The elbow of a 3 m load-handling arm turns on a vertical pin held between two plates, and this is the lower one, 200 of which are needed a year. From the pin's axis, the inner arm's box, 100 mm wide, ends 262 mm back; a cross plate 140 mm wide covers its end up to 250 mm, two ribs beside the box reach equally wide at 300 to 312 mm, and all stand on the plate's top face, while two 8 mm keels run along its underside at 30 mm to either side of the centre line, from 120 to 460 mm back. The pin is 60 mm in diameter, with an 88 mm flange underneath that takes three M6 screws on a 73 mm circle; it brings 13.5 kN in any horizontal direction and 1.9 kN downward, and the hub turning above clears the top face by only 3 mm.

The worst case is the 13.5 kN pulling sideways, 250 mm from the cross plate. A plate 20 mm thick and 140 mm wide then sees 3.4 kN m / 65,300 mm³ = 52 MPa, which suits S235. The width matches the cross plate and the ribs.

Behind 320 mm the outline narrows to 76 mm at 460 mm. That still leaves 4 mm outside each keel for its weld. The nose is round and runs 95 mm ahead of the axis.

The outline is laser-cut. Welding would pull a finished bore out of line, so the hole is cut small and bored to 60.04 mm afterwards, in one clamping with the upper plate's. In that clamping an 89 mm seat is faced 1 mm deep into the underside, so that the pin's flange sits square to the bore. Three M6 threads run right through, and the top face stays free for the hub.

CAD program (CadQuery, mm):

```python
"""Lower fork plate."""

import cadquery as cq

SLAB = 20
FORK_W = 140
FORK_TAIL_W = 76
FORK_SHOULDER = 320
FORK_LOWER = 460
FORK_NOSE = 95
ELBOW_SEAL = (60, 90, 10)
FORK_BORE = ELBOW_SEAL[0] + 0.04
PIN_HEAD_D = 88
PIN_SUNK = 1
PIN_PCD = 73


def fork_plate(tail, nose):
    return (
        cq.Workplane("XY")
        .moveTo(nose - FORK_W / 2, FORK_W / 2)
        .lineTo(-FORK_SHOULDER, FORK_W / 2)
        .lineTo(-tail, FORK_TAIL_W / 2)
        .lineTo(-tail, -FORK_TAIL_W / 2)
        .lineTo(-FORK_SHOULDER, -FORK_W / 2)
        .lineTo(nose - FORK_W / 2, -FORK_W / 2)
        .threePointArc((nose, 0), (nose - FORK_W / 2, FORK_W / 2))
        .close()
        .moveTo(0, 0)
        .circle(FORK_BORE / 2)
        .extrude(SLAB)
    )


pin_seat = cq.Workplane("XY").circle((PIN_HEAD_D + 1) / 2).extrude(PIN_SUNK)
pin_holes = cq.Workplane("XY").polarArray(PIN_PCD / 2, 0, 360, 3).circle(6 / 2).extrude(SLAB)

result = (
    fork_plate(FORK_LOWER, FORK_NOSE)
    .cut(pin_seat)  # faced square to the bores
    .cut(pin_holes)  # M6
)
```
